Three status LEDs sit on a circuit board behind a steel wall, and the user looks at a plastic front some way ahead of it. This part brings the light across, without one lamp lighting its neighbour's window.

Take the wall's front face as y 0, rearward positive, and heights from its lower edge. LEDs and windows share the same places across: −18, −9.8 and −1.6 mm from the middle.

- LEDs: facing forward at y 3, height 6.6.
- Wall: 1 mm thick. At each LED a slot 3 mm high reaches from 3.5 mm left to 1.5 mm right of it, as the front slides 2 mm to the right when fitted.
- Plastic front: inner face at y −13, outer at y −16, with 2 mm round windows at height 4.

The hollow between is free from height 2.25 to 10; cooling air passes above. Transport tests bring shocks of 150 g. We build 20,000 a year.

Clear polycarbonate, moulded in a polished tool, gives three guides in one piece. They join only at a bridge 1.5 mm thick, and 5 mm or more of air separates them ahead of it, which limits stray light.

Behind the bridge, 2.6 mm round stubs pass through the wall's slots and end 0.4 mm short of the LEDs. In front, each guide narrows from 3 x 5.6 mm to 2.5 mm square, and a 1.8 mm stub fills the window up to the outer face.

The light has to drop from height 6.6 to 4. The guide's top does this with a slope of 2.85 mm in 11.5, or 14°. Light that runs straight ahead strikes it at so flat an angle that it is reflected and stays inside.

The part needs no fastener. The square ends are larger than the windows and rest on the front's inner face, while the bridge rests on the steel wall. It weighs about 0.76 g, so a 150 g shock makes only 1.1 N. The bridge's top, at height 8.3, stays out of the air.

The model, in CadQuery:

```python
"""Light pipe. Three guides on a bridge, from the board's LEDs down to the windows; shut in between bezel and front shield."""

import cadquery as cq

DRAFT = 1
FACE_Y = -16
PLENUM_Y = -13
LIGHT_X, LIGHT_Z, LIGHT_D = [-9.8 + 8.2 * i for i in (-1, 0, 1)], 4, 2
LED_Z, LED_HOLE = 6.6, 3
BOARD_Y = (3, 150)


def at_y(y):
    """An (x, z) workplane that faces the front."""
    return cq.Workplane("XZ", origin=(0, y, 0))


bridge_y, mid = -1.5, 5.3
pipe = (
    at_y(0)
    .center(LIGHT_X[1], mid)
    .rect(LIGHT_X[2] - LIGHT_X[0] + 4, 6)
    .extrude(-bridge_y, taper=DRAFT)
)
for x in LIGHT_X:
    guide = (
        at_y(bridge_y)
        .center(x, mid)
        .rect(3, 5.6)
        .workplane(offset=bridge_y - PLENUM_Y)
        .center(0, LIGHT_Z - mid)
        .rect(2.5, 2.5)
        .loft()
    )
    pipe = pipe.union(guide)
pipe = pipe.union(
    at_y(PLENUM_Y)
    .pushPoints([(x, LIGHT_Z) for x in LIGHT_X])
    .circle(LIGHT_D / 2 - 0.1)
    .extrude(PLENUM_Y - FACE_Y)
)
pipe = pipe.union(
    at_y(0)
    .pushPoints([(x, LED_Z) for x in LIGHT_X])
    .circle(LED_HOLE / 2 - 0.2)
    .extrude(0.4 - BOARD_Y[0])
)

result = pipe
```
